You are designing the cylindrical wall of a plasma cleaner's vacuum chamber. Distances run back from its front end; directions are as seen from the front.

Both end flanges have a 150 mm bore and a socket of 156.5 mm, 6 mm deep at the front and 4 mm at the rear. The socket floors are 250 mm apart. The electrode assembly inside reaches a radius of 72.7 mm, the sample tray 71.4 mm.

Three tubes enter square to the wall:
- gas, 25.4 mm, at 73 mm, straight up
- pump, 25.4 mm, at 203 mm, to the right and 30° below level
- gauge, 19 mm, at 208 mm, to the right and 35° above level

A thermostat pad sits outside at 133 mm, right, 30° above level. A cradle supports the wall from below at 236 mm.

The outside bears full air pressure, 0.101 MPa, against 30 Pa and oxygen plasma within. Build rate: 200 a year.

Air pressure from outside asks for a round wall, which carries it in plain compression: 0.101 × 75 / 3.04 = 2.5 MPa away from the ports. Buckling is the stricter check. A long tube of this size gives way at 2 × 193,000 / 0.91 × (3.04 / 153)³ = 3.3 MPa, about 33 times the load. The end flanges stiffen this short one further.

The wall is 3.04 mm sheet in 316L, which stands the plasma and welds to the flanges. The blank is cut, rolled to a 150 mm bore and seam welded, 250 mm long. The bore runs on level with both flanges and clears the electrode assembly by 2.3 mm.

The seam lies on the left, because ports, pad and cradle take up the top, right and bottom. The ports are drilled after rolling, since holes in the flat blank would be pulled out of round. They measure 25.5 and 19.05 mm, close round their tubes for a clean weld.

The part in build123d (millimetres):

```python
"""Chamber shell. Rolled and seam welded; along y from its front end."""

import math
from build123d import *

DOWN = (Align.CENTER, Align.CENTER, Align.MAX)
RIGHT = (1, 0, 0)
ABOVE = (0, 0, 1)
PLATE = 3.04
BORE, LENGTH = 150, 270
SHELL_R = BORE / 2 + PLATE
SEAL_Y = -15  # the face on which the door shuts
FLANGE_T = 18
FLANGE_SOCKET = 6
END_Y = SEAL_Y + LENGTH
END_FLANGE_T = 12
END_SOCKET = 4
SHELL_Y = SEAL_Y + FLANGE_T - FLANGE_SOCKET
SHELL_L = END_Y - END_FLANGE_T + END_SOCKET - SHELL_Y
SHELL_PORT = 25.5
GAUGE_PORT = 19.05
PUMP_Y, PUMP_DIP = 200, 30  # the pump stub leaves to the right, this many degrees under the level
GAUGE_Y, GAUGE_RISE = 205, 35  # the Pirani's stub leaves beside the electrode's shield, this many degrees over the level
GAUGE_WAY = Vector(math.cos(math.radians(GAUGE_RISE)), 0, math.sin(math.radians(GAUGE_RISE)))
GAS_Y = 70
PUMP_WAY = Vector(math.cos(math.radians(PUMP_DIP)), 0, -math.sin(math.radians(PUMP_DIP)))
SHELL_PORTS = [(Vector(0, y - SHELL_Y, 0) + Vector(way) * SHELL_R, Vector(way), d)
               for y, way, d in ((PUMP_Y, PUMP_WAY, SHELL_PORT), (GAS_Y, ABOVE, SHELL_PORT), (GAUGE_Y, GAUGE_WAY, GAUGE_PORT))]


def on(at, way, x_way=None):
    """A place whose z points along way; on upright faces its y points up."""
    way = Vector(way)
    return Plane(at, x_dir=x_way or (Vector(ABOVE).cross(way) if abs(way.Z) < 1 else RIGHT), z_dir=way).location


def drill(places, d, depth):
    """Holes that go down each place's z."""
    with Locations(*places):
        Cylinder(d / 2, depth, align=DOWN, mode=Mode.SUBTRACT)


with BuildPart() as shell:
    with BuildSketch(Plane.XZ):
        Circle(SHELL_R)
        Circle(BORE / 2, mode=Mode.SUBTRACT)
    extrude(amount=-SHELL_L)
    for at, way, d in SHELL_PORTS:
        drill([on(at + way, way)], d, d / 2)

result = shell.part
```
